Once a fitter has set a swivel unit's end position, this nut locks the threaded stop sleeve against its aluminium cover, where a piston then lands on the sleeve with 2,600 N at every other swing. The cover's outer face is the datum: 54 mm across, with two 5 mm spanner holes on a 40 mm circle that should be covered. The M24 × 1.5 sleeve stands out of it, its own spanner flats, 5 mm high, begin 13.5 mm up, or up to 1.4 mm lower or higher as the end position is set, and must stay free, and a 31 mm rubber cap will rest on the nut. The next nut's axis is 57 mm away; coolant and chips are about, and 2,000 a year are wanted.

The nut has to clamp harder than the piston lands. Tightened to 30 N m, with friction of 0.15 in the thread and under a wide collar, it gives about 30 N m / 5.1 mm = 5.9 kN, over twice the 2,600 N.

A steel hexagon alone would press on a narrow ring of aluminium. A 54 mm collar spreads the clamp to about 3 MPa, closes the two spanner holes, and leaves 3 mm to the next nut.

The collar is 5.5 mm thick and the 32 mm hexagon 7.5 mm high. At 13 mm in all, the nut ends just below the sleeve's flats at the middle setting. With the sleeve screwed in by its full 1.4 mm, the nut covers 0.9 mm of the flats and leaves 4.1 mm to grip. One spanner still holds the sleeve while another turns the nut, but the flats are not free, as they must be. The hexagon must come down to 6 mm: the nut then ends at 11.5 mm, 0.6 mm below the flats at their lowest. The cap has a flat seat. Over the lower nut, the sleeve and the 2.5 mm head of its shock absorber stand out by up to 13.5 + 5 + 2.5 + 1.4 - 11.5 = 10.9 mm, so the cap must be 11 mm deep inside instead of 8.5 mm to rest there. The stresses are low, so free-cutting 11SMnPb30 is enough: turned, threaded, milled to the hexagon and blackened.

The model, in FreeCAD:

```python
"""Lock nut."""

import math

import FreeCAD as App
import Part
from FreeCAD import Vector

EDGE = 0.3
COVER_D = 54
SLEEVE_THREAD = 24
COLLAR_H, NUT_AF, NUT_HEX, NUT_CORNERS = 5.5, 32, 7.5, 36.6
NUT_H = COLLAR_H + NUT_HEX


def half_section(points):
    """A closed (r, z) outline, to be revolved about z."""
    corners = [Vector(0, r, z) for r, z in points]
    return Part.Face(Part.makePolygon(corners + corners[:1]))


def nut_outline():
    r, hub = COVER_D / 2, NUT_CORNERS / 2
    return [(r - EDGE, 0), (r, EDGE), (r, COLLAR_H - 0.5), (r - 0.5, COLLAR_H), (hub, COLLAR_H), (hub, NUT_H - EDGE), (hub - EDGE, NUT_H)]


nut = half_section([(SLEEVE_THREAD / 2, 0), *nut_outline(), (SLEEVE_THREAD / 2, NUT_H)]).revolve(
    Vector(0, 0, 0), Vector(0, 0, 1), 360
)

corner_r = NUT_AF / 2 / math.cos(math.radians(30))
corners = [
    Vector(corner_r * math.cos(math.radians(60 * i)), corner_r * math.sin(math.radians(60 * i)), COLLAR_H)
    for i in range(6)
]
hexagon = Part.Face(Part.makePolygon(corners + corners[:1])).extrude(Vector(0, 0, NUT_HEX))
around = Part.makeCylinder(COVER_D / 2, NUT_HEX, Vector(0, 0, COLLAR_H)).cut(hexagon)
nut = nut.cut(around).removeSplitter()

result = nut
Part.show(result)
```
